Two level cross members, one low and one high, hold a gait trainer's backrest together. One piece should serve as both, turned over.

Datum: the centre of a fixed column, 25 mm square, which passes through and must not touch; x forward.

- A 25 mm square tube at x = −42 is the backrest's spine. The part is clamped to it.
- Two upright rods, 16 mm square with 2.5 mm corners, end in it at x = 76, 87 mm to each side. Each has an M6 thread in its end.
- A back plate lies against x = 90, with M4 screws 42 mm to each side.
- At x = −42, 26 mm to the side, an M8 thread takes a cord bracket: on the left of the lower member. On the right of the upper one it takes a handset hook.
- Load: a chest support turns one rod with up to 50 N m at the lower member.
- 600 a year; hands touch it.

All these neighbours lie around one level plane, so I laser cut the part from 15 mm plate of aluminium 6061-T6, mill two sockets and the spine's opening, drill the edges in a jig, and anodise it. Laser and drill leave sharp edges, and hands touch them, so they are broken by 0.5 mm before anodising. Only edges that the rods, the spine and the back plate cover are just deburred: the mouths of the sockets and of the M4 threads, and the inner ends of the M8 threads and of the 6.6 mm holes. So the sockets keep their full depth.

The rods' torque shapes it. Held by a screw alone, they would turn. So each stands in a square socket, 16.2 mm wide and 10 deep, which takes 50 N m with roughly 125 MPa at the ends of its flats, about half of the 240 MPa at which the plate yields. The 5 mm floor below has a 6.6 mm hole for the M6 screw that draws the rod in.

The column passes through a 29 mm opening with 2 mm all round. The spine fits a 25.4 mm one, and an M8 set screw from behind clamps it. That leaves 0.2 mm a side, and a laser can stray by more in plate this thick, so this opening is cut small and milled to size. Beside the column 11.5 mm of metal remain on each side. In front a 32 mm neck leads to the cross arm.

The side thread is on the left only. Turned over, it comes out on the right, just where the upper member needs it. The M4 threads for the back plate sit at mid-thickness, so they fit either way up.

The model, in CadQuery:

```python
"""Back yoke. About the column, which passes through it freely; the upper one is turned over."""

import cadquery as cq

X = cq.Vector(1, 0, 0)
Y = cq.Vector(0, 1, 0)
SIDES = {-1: "right", 1: "left"}
PITCH = {3: 0.5, 4: 0.7, 5: 0.8, 6: 1, 8: 1.25, 10: 1.5}  # ISO 261 coarse
CLEAR = {3: 3.4, 4: 4.5, 5: 5.5, 6: 6.6, 8: 9}  # ISO 273 medium
BACK_TUBE = (25, 25, 2)
SLIDE_GAP = 42
YOKE_T = 15
YOKE_FRONT = 90
YOKE_BOSS = 26
BACK_SCREW_Y = 42
ROD_X, ROD_Y, ROD_W, ROD_R, ROD_PLAY, ROD_SOCKET = 76, 87, 16, 2.5, 0.2, 10  # square, so that the rods carry the chest supports' torque into the yokes


def about_x(half, height):
    """A plate through corners (x, y, radius) and their mirror images."""
    points = [(x, y) for x, y, _ in half] + [(x, -y) for x, y, _ in half[::-1]]
    plate = cq.Workplane("XY").polyline(points).close().extrude(height)
    for x, y, radius in half:
        for s in SIDES:
            corner = cq.selectors.NearestToPointSelector((x, s * y, height / 2))
            plate = plate.edges("|Z").edges(corner).fillet(radius)
    return plate


def rounded_bar(width, depth, radius, height):
    return cq.Workplane("XY").rect(width, depth).extrude(height).edges("|Z").fillet(radius)


def drill(body, points, way, d, depth, sink=0):
    """Holes from the points along way; sink is the diameter of a 90 degree countersink."""
    for p in points:
        body = body.cut(cq.Workplane(obj=cq.Solid.makeCylinder(d / 2, depth, cq.Vector(*p), way)))
        if sink:
            body = body.cut(cq.Workplane(obj=cq.Solid.makeCone(sink / 2, d / 2, (sink - d) / 2, cq.Vector(*p), way)))
    return body


def tap(body, points, way, d, depth):
    """Blind tapped holes, with the core drilled three pitches further."""
    body = drill(body, points, way, d, depth)
    return drill(body, points, way, round(d - PITCH[d] + 0.01, 1), depth + 3 * PITCH[d])


yoke = about_x(
    [
        (YOKE_FRONT, ROD_Y + 14, 6),
        (ROD_X - 14, ROD_Y + 14, 6),
        (ROD_X - 16, 16, 16),
        (YOKE_BOSS + 10, 16, 10),
        (YOKE_BOSS, YOKE_BOSS, 8),
        (-SLIDE_GAP - YOKE_BOSS, YOKE_BOSS, 8),
    ],
    YOKE_T,
)
yoke = yoke.cut(rounded_bar(BACK_TUBE[0] + 4, BACK_TUBE[1] + 4, 5, YOKE_T))
yoke = yoke.cut(rounded_bar(BACK_TUBE[0] + 0.4, BACK_TUBE[1] + 0.4, 3.5, YOKE_T).translate((-SLIDE_GAP, 0, 0)))
yoke = yoke.cut(
    cq.Workplane("XY").pushPoints([(ROD_X, s * ROD_Y) for s in SIDES]).circle(CLEAR[6] / 2).extrude(YOKE_T)
)
yoke = yoke.faces("|Z").edges().chamfer(0.5)  # hands touch them; the sockets, cut later, keep their full depth

socket = rounded_bar(ROD_W + ROD_PLAY, ROD_W + ROD_PLAY, ROD_R, ROD_SOCKET)
for s in SIDES:
    yoke = yoke.cut(socket.translate((ROD_X, s * ROD_Y, YOKE_T - ROD_SOCKET)))

yoke = tap(yoke, [(YOKE_FRONT, s * BACK_SCREW_Y, YOKE_T / 2) for s in SIDES], -X, 4, 10)
yoke = drill(yoke, [(-SLIDE_GAP - YOKE_BOSS, 0, YOKE_T / 2)], X, 8, YOKE_BOSS, 9)
yoke = drill(yoke, [(-SLIDE_GAP, YOKE_BOSS, YOKE_T / 2)], -Y, 8, YOKE_BOSS, 9)

result = yoke
```
